We need the removable grille panel for the end of a small electric bus, 80 a year. Heights are from the road, widths from the centreline. The body behind leans back 31° between heights of 630 and 905 mm and is bowed in plan to a radius of about 11 m. At 905 it turns up to the screen in a hollow of 60 mm radius, where a foam seal must fit behind the panel. The screen trim starts at 925.

Cover a service opening that reaches 640 either side and from 715 to 880 high. Two lamp cups, 164 in diameter, are glued in at 757 either side, 806 high, and hold the panel to the steel frame, with two screws each. Give at least 300 cm² of free air in two groups centred 390 either side; the rain baffle glued behind each is 418 wide inside and 144 along the slope. It sees sun, rain and washing.

The panel is large, gently curved and needed only 80 times a year, so I form it from ASA sheet over a simple mould and rout the outline and holes. ASA stands up to sun. At 4.8 mm it spans the opening between its two lamp cups.

It needs room to grow, though. The cups stand 1,514 mm apart, and ASA grows by about 0.000083 per °C more than steel. From 20 to 60 °C in the sun that is 1,514 × 40 × 0.000083 = 5 mm, or 2.5 mm at each cup. Cups held fast would bulge the middle out by some 30 mm and lift it off its seal. The cups are still drawn with round screw holes, which do hold them fast. So I ask their designer for level slots of 15 × 9.3 mm instead, before any are made. On the screws' 9 mm steel sleeves they let each cup slide 3 mm either way, which is also the gap between cup and body. The 16 mm bosses round them grow to 22 mm wide to hold the slots. The slots are 22.7 mm deep and the sleeves 23 mm long, so that the screws clamp the sleeves and leave the cups free. The panel's own lamp holes stay round, since it moves with its cups.

It runs from 692 to 924 high, which laps the opening by 23 mm below and 44 above and stops 1 mm short of the screen trim. It widens from 1,690 mm, before its lower corners are rounded, to 1,944 mm at the top. Its upper bend has about twice the body's radius, so it bridges the hollow and leaves room for the seal.

Each group has nine slots of 84 × 24 mm seen from the front. Eighteen slots give 18 × 18.9 = 340 cm². A group is 394 wide, so the baffle covers it, and 21 mm bars remain between the rows. The lamp holes are 164.2, which leaves a 0.1 mm film of adhesive round each cup.

CAD program (CadQuery, mm):

```python
"""Fascia."""

import math
import cadquery as cq

BOND = 0.1
NOSE_R, NOSE_X, NOSE_Z = 11000, -2225, 1220  # the dome of the screen and its foremost point
CHIN = (-2386, 630)  # top corner of the bumper profile: x, z
SCUTTLE, SCUTTLE_R = 905, 60
SCREEN_FOOT = 925
FASCIA, FASCIA_T = [(845, 692, 140), (972, SCREEN_FOOT - 1, 0)], 4.8  # half outline: y, z, radius
GRILLE_Z, GRILLE_Y, GRILLE_PITCH, GRILLE_SLOT = 800, 390, (155, 45), (84, 24)
LAMP_Y = 757  # the cups must be free to slide level on their screws as the panel grows
LAMP_Z = 806
LAMP_CUP = 164

NOSE_CENTRE = cq.Vector(NOSE_X + NOSE_R, NOSE_Z)  # in x and z


def fascia_profile():
    """The fascia slope and the hollow under the screen, in x and z."""
    hollow_r = 2 * SCUTTLE_R
    chin = cq.Vector(*CHIN)
    scuttle = cq.Vector(NOSE_CENTRE.x - math.sqrt(NOSE_R**2 - (SCUTTLE - NOSE_Z) ** 2), SCUTTLE)
    along = (scuttle - chin).normalized()
    out = cq.Vector(-along.y, along.x)

    # the hollow is tangent to the slope and to the dome
    start = chin + out * hollow_r
    gap = start - NOSE_CENTRE
    b = gap.dot(along)
    run = -b - math.sqrt(b * b - gap.dot(gap) + (NOSE_R + hollow_r) ** 2)
    centre = start + along * run
    to_dome = (NOSE_CENTRE - centre).normalized()
    middle = (to_dome - out).normalized()

    def points(height):
        """Foot, start, middle and end of the line at a height above the nose."""
        r = hollow_r - height
        line = [chin + out * height, centre - out * r, centre + middle * r, centre + to_dome * r]
        return [(p.x, p.y) for p in line]

    outer, inner = points(BOND + FASCIA_T), points(BOND)
    return (
        cq.Workplane("XZ")
        .moveTo(*outer[0])
        .lineTo(*outer[1])
        .threePointArc(outer[2], outer[3])
        .lineTo(*inner[3])
        .threePointArc(inner[2], inner[1])
        .lineTo(*inner[0])
        .close()
    )


def front():
    """A workplane in y and z, ahead of the nose."""
    return cq.Workplane("YZ", origin=(-2500, 0, 0))


def make_fascia():
    """The fascia bridges the hollow under the screen, where a foam seal lies; it comes off with its lamps."""
    # the profile, swung about a far upright axis
    skin = (
        fascia_profile()
        .revolve(14, (NOSE_CENTRE.x, 0), (NOSE_CENTRE.x, 1))
        .rotate((NOSE_CENTRE.x, 0, 0), (NOSE_CENTRE.x, 0, 1), -7)
    )

    (low_y, low_z, low_r), (high_y, high_z, _) = FASCIA
    outline = (
        front()
        .polyline([(low_y, low_z), (high_y, high_z), (-high_y, high_z), (-low_y, low_z)])
        .close()
        .extrude(440)
        .edges("|X and <Z")
        .fillet(low_r)
    )

    across, up = GRILLE_PITCH
    grille = (
        front()
        .pushPoints(
            [
                (s * (GRILLE_Y + i * across), GRILLE_Z + k * up)
                for s in (-1, 1)
                for i in (-1, 0, 1)
                for k in (-1, 0, 1)
            ]
        )
        .slot2D(*GRILLE_SLOT)
        .extrude(440)
    )
    lamp_holes = (
        front()
        .pushPoints([(-LAMP_Y, LAMP_Z), (LAMP_Y, LAMP_Z)])
        .circle((LAMP_CUP + 2 * BOND) / 2)
        .extrude(440)
    )
    return skin.intersect(outline).cut(grille).cut(lamp_holes)


result = make_fascia()
```
